- Holds an 8 mm round proximity switch on the end of a gripper, so that it can be slid to depth and then held fast.
- Datum: centre of the mounting area on the housing's end face; X outward, Z along the switch.
- Switch axis: X 5.3, Y 0.
- Housing: M2.5 threads at Y -6.2, Z ±4, 4.8 mm deep; a plain hole at Y 6.2, Z 0, 3.2 mm across and 3 mm deep, free for a screw's tip.
- A ledge of the housing lies at Z -9. The end face is 42 mm wide.
- The same part must fit the opposite end, with the switch pointing the same way.
- Load: only the switch and its cable, indoors.
- 2,000 a year for 1,000 grippers.

A switch has to be gripped without crushing its thread, so the mount is a slit block that bends shut. Acetal is springy enough for that. At 2,000 a year I mill it in three set-ups and cut the slit last, which avoids a mould.

The block is 12 x 20 x 16 mm and leaves 1 mm above the ledge. A 0.8 mm slit runs from the 8 mm bore to one side. An M2.5 clamp screw crosses it at Y 6.2, with clearance in the outer half and thread in the inner half. Its tip can run on into the housing's plain hole, so the whole thread in the acetal is used.

Two more M2.5 screws hold the unslit side, so clamping does not disturb the fixing. All heads are sunk 3 mm. The block is symmetrical about its mid-height, so turned over it fits the other end.

CAD program (build123d, mm):

```python
"""Sensor mount. Its origin is the middle of the face that lies on the housing; turned over, it fits the other end."""

from build123d import *

LEAD = 0.3  # chamfer at mouths and edges
BLOCK_THICKNESS = 12
BLOCK_WIDTH = 20
BLOCK_HEIGHT = 16
SENSOR_BORE, SENSOR_OFFSET, SLIT = 8, 5.3, 0.8
SENSOR_SCREW, SENSOR_HOLE, SENSOR_COUNTERBORE = 2.5, 2.8, 5
SENSOR_SCREW_Y, FIXING_PITCH = 6.2, 8
HEAD_SUNK = 3
SIGNS = (1, -1)
FIXING_HOLES = [(-SENSOR_SCREW_Y, i * FIXING_PITCH / 2) for i in SIGNS]  # y and z in the sensor mount
UNDER = (Align.CENTER, Align.CENTER, Align.MAX)


def facing(point, normal):
    """A place on a face, with its Z out of the metal."""
    return Plane(origin=point, z_dir=normal).location


def mouth(d, lead=LEAD, depth=None):
    Cone(d / 2, d / 2 + lead, depth or lead, align=UNDER, mode=Mode.SUBTRACT)


def bored(d, depth, lead=0):
    """A flat-bottomed hole at the current places."""
    Cylinder(d / 2, depth, align=UNDER, mode=Mode.SUBTRACT)
    if lead:
        mouth(d, lead)


with BuildPart() as mount:
    Box(BLOCK_THICKNESS, BLOCK_WIDTH, BLOCK_HEIGHT, align=(Align.MIN, Align.CENTER, Align.CENTER))
    chamfer(mount.edges().filter_by(Axis.Z), LEAD)
    chamfer([*mount.edges().group_by(Axis.Z)[0], *mount.edges().group_by(Axis.Z)[-1]], LEAD)
    with Locations(*[facing((SENSOR_OFFSET, 0, i * BLOCK_HEIGHT / 2), (0, 0, i)) for i in SIGNS]):
        bored(SENSOR_BORE, BLOCK_HEIGHT / 2, LEAD)
    with Locations((SENSOR_OFFSET, BLOCK_WIDTH / 2, 0)):
        Box(SLIT, BLOCK_WIDTH, BLOCK_HEIGHT, mode=Mode.SUBTRACT)
    with Locations(*[facing((BLOCK_THICKNESS, y, z), (1, 0, 0)) for y, z in FIXING_HOLES]):
        bored(SENSOR_HOLE, BLOCK_THICKNESS)
        bored(SENSOR_COUNTERBORE, HEAD_SUNK)
    with Locations(facing((BLOCK_THICKNESS, SENSOR_SCREW_Y, 0), (1, 0, 0))):
        bored(SENSOR_SCREW, BLOCK_THICKNESS)
        bored(SENSOR_HOLE, BLOCK_THICKNESS - SENSOR_OFFSET)
        bored(SENSOR_COUNTERBORE, HEAD_SUNK)

result = mount.part
```
